A rotary valve on a horn needs a piece that leads the air from a port in its casing into a tube alongside. Measured from the valve's axis, the casing is 26 mm in outside diameter, and its bore is finished to 22.4 to 22.8 mm after this piece is in place. The port points along a radius. The tube runs at 45 degrees to that radius, with its centre line passing 9.25 mm to the side of the valve's axis. A 14 mm tube, opened to 13.1 mm for its first 6 mm, slides over the piece and reaches back to 13.5 mm from the axis, measured along the tube. The air way is 12 mm and carries wet breath at up to 0.2 bar. We need 15,000 a year.

The air must turn 45 degrees in almost no length, so a bent tube won't do. I make a ball-ended cup: a 14 mm ball outside and a 12 mm ball inside, centred where the port's radius meets the tube's line. It is turned and bored from C360 brass bar, starting from a 5 mm drilled hole. Nearly all of the drill's point lies in metal that is cut away later.

The mouth steps down to a spigot 13 mm across and 6 mm long. The tube slides over it up to the shoulder and finishes flush with the 14 mm body. The spigot's wall is only 0.5 mm, because a thicker one would narrow the bore.

The ball is then coped to a 23 mm cylinder about the valve's axis. That opens it to the port and keeps its edge just behind the finished bore. The 1 mm wall of the body gives the silver braze a seat in the casing.

CAD program (OpenSCAD, mm):

```openscad
// Long knuckle.
//
// The origin is the ball's centre, and z leads out along the tube. The valve's axis runs along y, at x = z = -9.25.

$fn = 96;

BORE = 12;
WALL = 0.5;
TUBE = BORE + 2 * WALL;
LAP = 6;  // of a soft soldered joint
BRAZE_LAP = 3;  // and of a silver brazed one
SLEEVE = 14;
PITCH = 33;
LEG = 9.25;  // from the valve's axis sideways to the tube's centre line
PORT = PITCH / 2;  // from a valve's axis to the mouth of a knuckle that is brazed on to the next
LONG_PORT = PORT - BRAZE_LAP + LAP;  // and of one that takes a soldered tube
CASING = 26;
ROTOR = 23;
KNUCKLE_DRILL = 5;  // the bore turns in a ball, which is bored from this hole
KNUCKLE_FLOOR = [KNUCKLE_DRILL / 2, -sqrt(pow(BORE, 2) - pow(KNUCKLE_DRILL, 2)) / 2];
KNUCKLE_POINT = KNUCKLE_FLOOR[1] - KNUCKLE_DRILL / 2 / tan(59);
port = LONG_PORT;

end = port - LEG;
shoulder = PORT - BRAZE_LAP - LEG;

// points on a circle about the origin, from one angle to another
function arc(r, from, to, steps = 24) =
    [for (i = [0:steps]) let (a = from + (to - from) * i / steps) [r * cos(a), r * sin(a)]];

module rotor() {
    translate([-LEG, 0, -LEG])
        rotate([90, 0, 0])
            cylinder(d = ROTOR, h = CASING, center = true);
}

module body() {
    rotate_extrude()
        polygon(concat(
            [
                [SLEEVE / 2, shoulder],
                [TUBE / 2, shoulder],
                [TUBE / 2, end],
                [BORE / 2, end]
            ],
            arc(BORE / 2, 0, atan2(KNUCKLE_FLOOR[1], KNUCKLE_FLOOR[0])),
            [[0, KNUCKLE_POINT]],
            arc(SLEEVE / 2, -90, 0)
        ));
}

difference() {
    body();
    rotor();
}
```
